At the inner edge of a drone's rotor guard, a spoke meets a rod that runs off at right angles. Two halves clamp both; this is the upper one. Origin on the tubes' common plane, x along the spoke away from the rotor, mm.

- Spoke: 8 across, ends at x = −12.
- Rod: 8 across, on the line x = 2. It starts at y = 5 and runs to +y at two corners of the aircraft, and mirrored to −y at the others.
- A 2 mm cross pin, 12 long, stands upright through the rod at y = ±12 and must hold 100 N.
- A 1.5 mm cord passes beyond the spoke's end at x = −8, straight to y = ±8, then bent 22.5° back towards the rotor.
- Lower half: pilot holes for 2.2 mm tapping screws at (−23, ±9) and (13, ±11).
- 240 a year; outdoors.

Two corners need the rod on one side and two on the other. I give the half a rod groove on both sides, so one shape serves all four.

Its top is 7 mm above the tubes' axes, which leaves 3 mm of nylon over the tubes. Its lower face stops 0.2 mm above their axes. The screws then squeeze the tubes before the halves can meet. Their heads sink into 4.8 mm pockets and bear on 3.3 mm of nylon.

The cross pin reaches 2 mm into each half beyond the rod, so 100 N presses on the nylon with 100/(2 × 2 × 2) = 12.5 MPa. Its hole is 2.6 mm, to allow for the print. A 2.8 mm channel lets the cord through beside the spoke's end.

Grooves, channel and stepped holes all open straight up or down, so a plain two-part mould could form them, but 240 a year don't repay one. Sintered PA12 needs no tool, and it is tough enough to take knocks.

The part in CadQuery (millimetres):

```python
"""Corner top."""

import math
import cadquery as cq

MOTOR_Y = 380
GUARD_R = MOTOR_Y
SPOKES = 8
SPOKE_D = 8
SPOKE_TO = 368
LINK_R = GUARD_R + 2
LINK_END = 5
HALF_T, SPLIT = 7, 0.4  # each half of a clamp, and the gap that its screws close
CORD_EDGE = 372
ROD_PIN_IN = 7
ROD_PIN_HOLE = 2.6
CORNER_SCREWS = [(-23, -9), (-23, 9), (13, -11), (13, 11)]

ROD_PIN_Y = LINK_END + ROD_PIN_IN

# One half, with its screw holes and the channels for the edge cord; the guard's rim is x = 0.
half = (
    cq.Workplane("XY", origin=(0, 0, SPLIT / 2))
    .polyline([(-30, -15), (-4, -23), (21, -19), (21, 19), (-4, 23), (-30, 15)])
    .close()
    .extrude(HALF_T - SPLIT / 2)
)
half = half.edges("|Z and (not <X) and (not >X)").fillet(12)
half = half.edges("|Z and >X").fillet(9)
half = half.edges("|Z and <X").fillet(5)
half = half.faces(">Z").edges().chamfer(1)

# screw holes and rod pin holes
half = (
    half.faces(">Z")
    .workplane(origin=(0, 0, 0))
    .pushPoints(CORNER_SCREWS)
    .cboreHole(2.6, 4.8, HALF_T - 3.5)
)
half = (
    half.faces(">Z")
    .workplane(origin=(0, 0, 0))
    .pushPoints([(LINK_R - GUARD_R, side * ROD_PIN_Y) for side in (1, -1)])
    .hole(ROD_PIN_HOLE)
)

# channel for the edge cord
x, fall = CORD_EDGE - GUARD_R, 40 * math.tan(math.pi / SPOKES)
line = [(x - fall, -48), (x, -8), (x, 8), (x - fall, 48)]
channel = (
    cq.Workplane("XY")
    .polyline([(px - 1.4, py) for px, py in line] + [(px + 1.4, py) for px, py in reversed(line)])
    .close()
    .extrude(2.4, both=True)
)
half = half.cut(channel)

# spoke socket
spoke = cq.Workplane("YZ", origin=(SPOKE_TO - GUARD_R, 0, 0)).circle(SPOKE_D / 2).extrude(-40)
half = half.cut(spoke)

# sockets for the link rods
for side in (1, -1):
    link = (
        cq.Workplane("XZ", origin=(LINK_R - GUARD_R, side * LINK_END, 0))
        .circle(SPOKE_D / 2)
        .extrude(-side * 30)
    )
    half = half.cut(link)

result = half
```
